Each arm of a spraying hexacopter starts with this fixed length, which runs from the hub to a folding joint and carries the rotor's thrust of 78 N, acting upward 625 mm from the hub's centre. Measured outward from that centre, two clamps 10 mm wide with 30 mm seats grip it at 115 and 180 mm, with 3.3 kN each; a 3 mm pin enters from below at 115 mm; and the joint's 30.15 mm socket covers it from 301 mm to a seat at 338 mm, with a 2 mm screw entering from the side at 330 mm. Three leads lie coiled inside within 22 mm, pesticide mist reaches the outside, and 1,800 are made a year.

The arm bends most at the outer clamp's edge, where 78 N × 440 mm gives 34 N·m. With the outside fixed at 30 mm, a 1 mm wall has a section modulus of 639 mm³, so the stress is 54 MPa. Each clamp adds 3,300 / (2 × 10 × 1) = 165 MPa round the wall. That would leave 6061 little margin, so I choose 7075-T6. Carbon fibre would be lighter but dearer, and this is a part that gets replaced after crashes.

The bore of 28 mm leaves 3 mm around the coiled leads. At 233 mm long, the tube reaches from 105 mm to the joint's seat, and starts 10 mm inboard of the pin's centre.

Two holes are drilled in a jig. One of 3.1 mm, underneath, takes the pin that sets the tube's reach and roll. One of 2.1 mm in the side takes the joint's screw. In the side it lies on the neutral axis of the bending, so it hardly weakens the tube. Black anodising resists the spray.

CAD program (build123d, mm):

```python
"""Inner tube. z runs outward from its hub end, which lies 105 mm from the hub's centre; +x points down."""

from build123d import *

FOLD_R = 350
TUBE_D, TUBE_WALL = 30, 1
ROOT_R = 105  # where the inner tube begins
CLOCK_HOLE = 2.1
ROOT_PIN_HOLE = 3.1
BLOCK_L = 12
FOLD_PIN_X = 20
INNER_TUBE_L = FOLD_R - BLOCK_L - ROOT_R
CLAMP_R = (115, 180)
DOWN = (Align.CENTER, Align.CENTER, Align.MAX)
TO_X = Rot(0, 90, 0)
TO_MINUS_Y = Rot(90, 0, 0)
INNER_TUBE_HOLES = [(Pos(0, -TUBE_D / 2, INNER_TUBE_L - FOLD_PIN_X + BLOCK_L) * TO_MINUS_Y, CLOCK_HOLE, 4),
                    (Pos(TUBE_D / 2, 0, CLAMP_R[0] - ROOT_R) * TO_X, ROOT_PIN_HOLE, 4)]
d = TUBE_D
wall = TUBE_WALL
length = INNER_TUBE_L
holes = INNER_TUBE_HOLES

with BuildPart() as part:
    with BuildSketch():
        Circle(d / 2)
        Circle(d / 2 - wall, mode=Mode.SUBTRACT)
    extrude(amount=length)
    for place, size, depth in holes:
        with Locations(place):
            Cylinder(size / 2, depth, align=DOWN, mode=Mode.SUBTRACT)

result = part.part
```
